- **Job:** holds a 540-size motor by its can, above the deck of a model vehicle. The user can slide and turn the motor, then lock it.
- **Motor:** 35.5 to 36.2 mm diameter, plain over 35 mm of its length, with cooling slots beyond.
- **Supports:** four upright steel wires, 2.2 mm thick, lie against the outside at 90° to each other. Each touches over 21 mm of height, starting 1.5 mm below the top edge. They carry the motor's weight, thrust, torque and knocks down to the deck.
- **Closing hardware:** one M3 × 16 screw at mid-height, square to the motor's axis and midway between two wires, with a nut and two 6 mm washers.
- **Loads:** 200 N of closing pull in normal use, about 1,000 N if the user overtightens; 0.2 N m motor torque; 24 N knocks from any side.
- **Surroundings:** −10 to 80 °C, damp.
- **Quantity:** 20,000 a year, at low cost.

The can varies by 0.7 mm, so the part must close by that much and spring open again. A split band with two outturned ears does this in one piece of S355 strip.

It is formed to a 36.3 mm bore and drawn in by the screw. It is shaped here as it sits on a 35.8 mm can, with 3 mm between parallel ears. The 30 mm height stays on the plain part of the can.

Overtightening sets the thickness. At 1,000 N, 5.6 mm out from where the strip leaves the can, 1.5 mm strip sees 498 MPa at the skin. That is over the 355 MPa yield, so the ears take a set, but short of the 532 MPa at which they fold. In 1 mm strip the ear would fold.

The 3.4 mm holes sit 23.5 mm from the axis, which keeps that lever short and still leaves 1.6 mm of flat before the bend.

The strip is pierced, blanked and formed on a multi-slide, with 4 mm corners on the ears. Plain steel lets the wires be resistance welded on before zinc plating.

The model, in OpenSCAD:

```openscad
// Sleeve. A round band whose two ends turn outward as ears; the split faces -y.

$fn = 192;

CAN = 35.8; // 540-size motor can, 35.5 to 36.2 from make to make
BORE = CAN + 0.5; // sprung open with the screw slack, so that the largest can drops in
SPLIT = 5; // between the ears, at the slack screw
SHEET = 1.5;
SLEEVE_H = 30;
LAND = 1.6; // flat between the round band and an ear's bend
EAR_BEND = 1.2;
EAR_TIP = 28; // from the sleeve's axis
EAR_CORNER = 4;
SCREW_OFFSET = 23.5; // from the sleeve's axis: as near to the bend as its holes can be pierced
CLEARANCE_HOLE = 3.4; // in the ears, for M3, ISO 273 medium
BAND_R = (CAN + SHEET) / 2; // to the middle of the strip
OUTER_R = CAN / 2 + SHEET;
GAP = round(10 * (SPLIT - PI * (BORE - CAN) * SCREW_OFFSET / BAND_R)) / 10; // what the can leaves of the split
EAR_X = GAP / 2 + SHEET; // an ear's outer face
BEND_X = EAR_X + EAR_BEND; // centre of an ear's bend
BEND_CENTRE = norm([OUTER_R + EAR_BEND, LAND]); // from the sleeve's axis
BAND_END = asin(BEND_X / BEND_CENTRE) + asin(LAND / BEND_CENTRE); // from the split, in degrees
EAR_TOP = -sqrt(pow(BEND_CENTRE, 2) - pow(BEND_X, 2)); // y where an ear meets its bend
INNER_R = OUTER_R - SHEET;
eps = 0.01;

function arc(centre, r, from, to) =
    let (steps = ceil($fn * abs(to - from) / 360))
    [for (i = [0:steps])
        let (a = from + (to - from) * i / steps)
        centre + r * [cos(a), sin(a)]];

function reverse(points) = [for (i = [len(points) - 1:-1:0]) points[i]];

// One face of the strip, from the +x ear round to the -x ear;
// the lands are the straight lines between the arcs.
function face(band_r, bend_r) = concat(
    [[BEND_X - bend_r, -EAR_TIP - eps]],
    arc([BEND_X, EAR_TOP], bend_r, 180, 90 + BAND_END),
    arc([0, 0], band_r, BAND_END - 90, 270 - BAND_END),
    arc([-BEND_X, EAR_TOP], bend_r, 90 - BAND_END, 0),
    [[bend_r - BEND_X, -EAR_TIP - eps]]
);

// The bent strip, seen along the sleeve's axis
module strip() {
    polygon(concat(
        face(OUTER_R, EAR_BEND), // outer face
        reverse(face(INNER_R, EAR_BEND + SHEET)) // inner face, and back
    ));
}

// The sleeve seen from the side, y to the right and z up:
// its height, the ears' round corners and the screw hole
module side_view() {
    difference() {
        hull() {
            for (side = [-1, 1])
                translate([EAR_CORNER - EAR_TIP, side * (SLEEVE_H / 2 - EAR_CORNER)])
                    circle(r = EAR_CORNER);
            translate([0, -SLEEVE_H / 2])
                square([OUTER_R + eps, SLEEVE_H]);
        }
        translate([-SCREW_OFFSET, 0])
            circle(d = CLEARANCE_HOLE);
    }
}

module sleeve() {
    intersection() {
        linear_extrude(height = SLEEVE_H + 2 * eps, center = true)
            strip();
        rotate([90, 0, 90])
            linear_extrude(height = 2 * (OUTER_R + eps), center = true)
                side_view();
    }
}

sleeve();
```
